Under the circuit board of a mains power supply lies an earthed steel floor. This piece keeps the two apart if the board sags or a clipping falls between them. Datum: x forward from the case's rear face, y from its centre line; mm.

- The floor is flat from x 2, and between y ±48.8; bends begin there.
- Soldered leads end 3.5 above the steel, and screw heads come within 2.5 of it.
- Seven steel spacers, 4.2 in diameter, stand on the floor at x/y 111/-43, 173.5/-43, 90/-22, 91/43, 144.5/43 and 7.5/±30.
- A fan begins at x 187. An earth terminal at 191/-42, with washers 8 across, needs bare metal.
- Two cable clips will be stuck on it at x 181.5, reaching to x 184.8.
- It must stay flat in moving warm air and resist flame.
- 10,000 a year.

The screw heads leave only 2.5 mm above the steel, so the insulation has to be a film. I choose self-adhesive PET, 0.25 mm thick and flame-rated VTM-0. It leaves more than 2 mm under the lowest heads, and the adhesive keeps the fan's air from lifting it.

The sheet covers the whole flat of the floor up to the bends. In front it ends at x 186: far enough to carry both cable clips, 1 mm short of the fan, and clear of the earth terminal's washers, which must bite on metal.

The spacers pass through seven holes of 4.8 mm, 0.3 mm larger all round, so that the film drops over them by hand without creasing. Corners are rounded to 2 mm, so they peel less easily. A steel-rule die cuts outline and holes in one stroke, which is cheap tooling for a flat piece.

The model, in FreeCAD:

```python
"""Floor liner."""

import FreeCAD as App
import Part
from FreeCAD import Vector

LENGTH = 216
WIDTH = 101.6
SHEET = 1
BEND_R = 1
SIDES = -1, 1
OUTSIDE = WIDTH / 2
BEND = BEND_R + SHEET
FAN_L = 28
FAN_X = LENGTH - SHEET - FAN_L
EARS = [(7.5, side * 30) for side in SIDES]  # the two rear spacers, under the screw ears of a connector on the board
STANDOFF_D = 4.2
FILM = 0.25
LINER_FRONT = FAN_X - 1
BOARD_SCREWS = [(111, -43), (173.5, -43), (90, -22), (91, 43), (144.5, 43)]
STANDOFFS = BOARD_SCREWS + EARS

liner = Part.makeBox(
    LINER_FRONT - BEND, 2 * (OUTSIDE - BEND), FILM, Vector(BEND, BEND - OUTSIDE, 0)
)
corners = [e for e in liner.Edges if abs(e.tangentAt(e.FirstParameter).z) > 0.99]
liner = liner.makeFillet(2, corners)
holes = [
    Part.makeCylinder(STANDOFF_D / 2 + 0.3, FILM + 2, Vector(x, y, -1))
    for x, y in STANDOFFS
]
liner = liner.cut(holes)

result = liner
Part.show(result)
```
